We need 240 of these a year. One at each end carries the base of a telescopic fork and ties it to the crane's crossbeam.

Take the fork's centreline as datum. Two upright steel plates, each 10 mm thick, stand on the foot with their mid-planes at x = ±11 mm. They must be located as well as held, because gears run between them. The crossbeam below has two M12 threads at x = ±50 mm, and its top is flat, so nothing may stand out underneath.

With the fork fully out under proof load, the near foot is pressed down with about 2 kN and the far one is pulled up with about 570 N. The store is damp. Bolts must go in from above with the fork assembled.

Uplift is the case that bends this piece. Each plate pulls with 285 N, 39 mm inside its bolt, which makes 11 N m. Counting only the 35 mm of width left between the holes, a 12 mm thick foot sees 11,100 × 6 / (35 × 12²) = 13 MPa.

The foot is a plain 132 × 60 × 12 mm block of 304, milled and then tumbled to break its edges. Two 13 mm holes take the M12 bolts. They lie 34 mm outside the plates' outer faces, which leaves room for a socket.

Four M5 screws, two per plate and 40 mm apart, come up from below. Their heads sit in 5.5 mm deep counterbores, so the underside stays flat. Between each pair, a 4.98 mm hole holds a pressed 5 mm dowel that locates the plate.

The part in build123d (millimetres):

```python
"""Foot."""

from build123d import *

CLEAR = {3: 3.4, 4: 4.5, 5: 5.5, 6: 6.6, 8: 9}
COUNTERBORE = {4: (8, 4.5), 5: (10, 5.5), 6: (11, 6.5)}  # diameter, depth
LEAD_IN = 0.5


def pair(middle, spacing):
    return [middle - spacing / 2, middle + spacing / 2]


PLATE_T = 10
GAP = 12
FOOT_W, FOOT_L, FOOT_T = 132, 60, 12
FOOT_BOLT_D, FOOT_BOLT_SPAN = 13, 100  # for M12 bolts into the crane's carriage
FOOT_BOLTS = [(x, 0) for x in pair(0, FOOT_BOLT_SPAN)]
FOOT_SCREW_SPAN = 40
FOOT_SCREWS = [(x, y) for x in pair(0, GAP + PLATE_T) for y in pair(0, FOOT_SCREW_SPAN)]
FOOT_DOWELS = [(x, 0) for x in pair(0, GAP + PLATE_T)]
DOWEL_D = 5
TIGHT_SEAT = 0.02  # under size: P7 round a dowel


def on(face, level, points):
    """Places on a face that looks along "+X", "-Z" and so on; the points give the other two coordinates in x, y, z order."""
    k = "XYZ".index(face[1])
    normal = [0, 0, 0]
    normal[k] = int(face[0] + "1")
    along = (1, 0, 0) if k == 1 else (0, 1, 0)
    return [Plane((*p[:k], level, *p[k:]), x_dir=along, z_dir=tuple(normal)).location for p in points]


def seat(places, d, depth, lead=LEAD_IN):
    """A fitting bore with its lead-in."""
    with Locations(places):
        CounterSinkHole(d / 2, d / 2 + lead, depth, 90)


def counterbored(places, m, depth):
    with Locations(places):
        CounterBoreHole(CLEAR[m] / 2, COUNTERBORE[m][0] / 2, COUNTERBORE[m][1], depth)


with BuildPart() as foot:
    with BuildSketch():
        Rectangle(FOOT_W, FOOT_L)
    extrude(amount=-FOOT_T)
    seat(on("+Z", 0, FOOT_BOLTS), FOOT_BOLT_D, FOOT_T)
    counterbored(on("-Z", -FOOT_T, FOOT_SCREWS), 5, FOOT_T)
    seat(on("-Z", -FOOT_T, FOOT_DOWELS), DOWEL_D - TIGHT_SEAT, FOOT_T)

result = foot.part
```
